The head of a hanging gas purifier stays on its bracket and in the line while a threaded shell and a cartridge are changed below it; 1,500 a year are needed. Measured down from the shoulder where the shell's rim seats, the shell has a 1-5/8-16 UN thread to 15.5 mm, a 41.8 mm relief from there to 18.5 mm and a 36.5 mm seal bore from 20.9 to 28 mm, while the cartridge has an 11.95 mm nose, 10 mm long, with a 1.78 mm O-ring on a 9.3 mm groove floor 3.6 to 6 mm from the stem, a 16 mm stem that seats at 7 mm, and a 31.75 mm flange at 28 mm. Raw gas at 207 bar goes round the stem and clean gas returns through the nose, by passages of at least 4 mm from two opposed 1/4 NPT female ports; the top face takes two 1/4-20 screws 36 mm apart, at 45 degrees to the ports, and a bench vice must hold it.

Pipe threads and a shell thread that is often undone call for a metal that doesn't gall, so the head is turned from brass and nickel plated. The part above the shoulder is 19.05 mm long, which leaves 2 mm beside each port's 15 mm countersink. Flats 38.1 mm apart, parallel to the ports, suit a vice or spanner.

The spigot is 36.42 mm, with a groove 32.4 mm across and 3.6 mm wide. A 2.62 mm ring is squeezed about 22% there, so the shell needs no tightening. A 28 mm recess takes the stem and spreads the raw gas. The spigot stops at 27 mm, 1 mm short of the flange, and gas leaves through that gap.

The 4.5 mm inlet passage runs 11.5 mm off the axis, just behind the pipe thread and inside the recess. Clean gas takes a 6 mm central hole and a 5 mm cross hole. The 12 mm socket squeezes the nose ring 24% and has a 20 degree lead-in.

The part in OpenSCAD (millimetres):

```openscad
// Head. z = 0 is its top face and z runs down; the shell's rim seats on the shoulder at z = HEAD_L.

$fn = 96;
eps = 0.01;

BODY_D = 50.8;
HEAD_L = 19.05;
HEAD_CHAMFER = 0.8;
EDGE = 0.4;
FLATS = 38.1;  // for a 1-1/2 in spanner
FLAT_L = 12.7;
PORT_Z = HEAD_L / 2;
NPT_PITCH_D = 12.487;
NPT_TAPER = 1 / 16;
NPT_H = 1.05;
NPT_L = 11.5;
NPT_CSK = 15;
NPT_DRILL = 10.7;  // the standard's drill for a core that is then tapered, so every crest is full
PORT_DEPTH = 16.5;
NPT_D = NPT_PITCH_D + NPT_H - NPT_L * NPT_TAPER;  // cut tapered, drawn parallel at the inner end's major diameter
MOUNT_XY = 12.7;
MOUNT_D = 6.35;
MOUNT_DRILL = 5.1;
MOUNT_CSK = 6.8;
MOUNT_L = 9.5;
MOUNT_DEPTH = 13;
MOUNTS = [[-MOUNT_XY, -MOUNT_XY], [MOUNT_XY, MOUNT_XY]];
FEED_D = 4.5;
FEED_R = 11.5;
CENTRE_D = 6;  // outlet passages
CROSS_D = 5;
DRILL_POINT = 118;
THREAD_D = 41.275;
MALE_L = 17;
RELIEF_W = 3;
NECK_D = 39;
SPIGOT_L = 27;
SPIGOT_D = 36.42;
GROOVE_AT = 21.4;
GROOVE_W = 3.6;
GROOVE_D = 32.4;
RECESS_D = 28;  // takes the cartridge's stem and spreads the raw gas
RECESS_L = 20;
SOCKET_D = 12;  // takes the cartridge's nose
SOCKET_L = 10.5;
LEAD_ANGLE = 20;
LEAD_L = 2.4;
THREAD_CHAMFER = 1.1;
GLAND_Z = HEAD_L + SPIGOT_L - RECESS_L;
LEAD = tan(LEAD_ANGLE);

thread_end = HEAD_L + MALE_L;
nose = HEAD_L + SPIGOT_L;
groove = HEAD_L + GROOVE_AT;

// Half the section of a round piece, from [diameter, z] corners.
function section(points) = [for (p = points) [p[0] / 2, p[1]]];

// Length of a drill's point.
function point(d) = d / 2 / tan(DRILL_POINT / 2);

// A blind hole that ends in the drill's point, along +z.
module drilled(d, depth) {
    rotate_extrude()
        polygon(section([[0, -eps], [d, -eps], [d, depth], [0, depth + point(d)]]));
}

// A countersunk blind thread along +z.
module tapped(d, length, drill, depth, csk) {
    rotate_extrude()
        polygon(section([
            [0, -eps], [csk + 2 * eps, -eps], [d, (csk - d) / 2], [d, length],
            [drill, length], [drill, depth], [0, depth + point(drill)]
        ]));
}

// The socket for the cartridge's nose and its lead-in, along +z.
module socket() {
    rotate_extrude()
        polygon(section([
            [0, -eps], [SOCKET_D + 2 * (LEAD_L + eps) * LEAD, -eps],
            [SOCKET_D, LEAD_L], [SOCKET_D, SOCKET_L], [0, SOCKET_L]
        ]));
}

module body() {
    rotate_extrude()
        polygon(section([
            [0, 0], [BODY_D - 2 * HEAD_CHAMFER, 0], [BODY_D, HEAD_CHAMFER], [BODY_D, HEAD_L], [NECK_D, HEAD_L],
            [NECK_D, HEAD_L + RELIEF_W], [THREAD_D, HEAD_L + RELIEF_W], [THREAD_D, thread_end - THREAD_CHAMFER],
            [THREAD_D - 2 * THREAD_CHAMFER, thread_end], [SPIGOT_D, thread_end], [SPIGOT_D, groove], [GROOVE_D, groove],
            [GROOVE_D, groove + GROOVE_W], [SPIGOT_D, groove + GROOVE_W], [SPIGOT_D, nose - HEAD_CHAMFER],
            [SPIGOT_D - 2 * HEAD_CHAMFER * LEAD, nose], [RECESS_D, nose], [RECESS_D, GLAND_Z], [0, GLAND_Z]
        ]));
}

// Spanner flats, their top edges broken.
module flats() {
    for (side = [0, 1])
        mirror([side, 0, 0])
            rotate([90, 0, 0])
                linear_extrude(2 * BODY_D, center = true)
                    polygon([
                        [FLATS / 2 - EDGE - eps, -eps], [BODY_D, -eps], [BODY_D, FLAT_L],
                        [FLATS / 2, FLAT_L], [FLATS / 2, EDGE]
                    ]);
}

difference() {
    body();
    flats();

    // inlet and outlet
    for (side = [-1, 1])
        translate([0, side * BODY_D / 2, PORT_Z])
            rotate([side * 90, 0, 0])
                tapped(NPT_D, NPT_L, NPT_DRILL, PORT_DEPTH, NPT_CSK);
    translate([0, BODY_D / 2, PORT_Z])
        rotate([90, 0, 0])
            drilled(CROSS_D, BODY_D / 2);

    for (p = MOUNTS)
        translate(p)
            tapped(MOUNT_D, MOUNT_L, MOUNT_DRILL, MOUNT_DEPTH, MOUNT_CSK);

    // socket, its lead-in, and the outlet passage
    translate([0, 0, GLAND_Z])
        rotate([180, 0, 0]) {
            socket();
            drilled(CENTRE_D, GLAND_Z - PORT_Z + CROSS_D / 2);
        }

    translate([0, -FEED_R, GLAND_Z])
        rotate([180, 0, 0])
            drilled(FEED_D, GLAND_Z - PORT_Z);
}
```
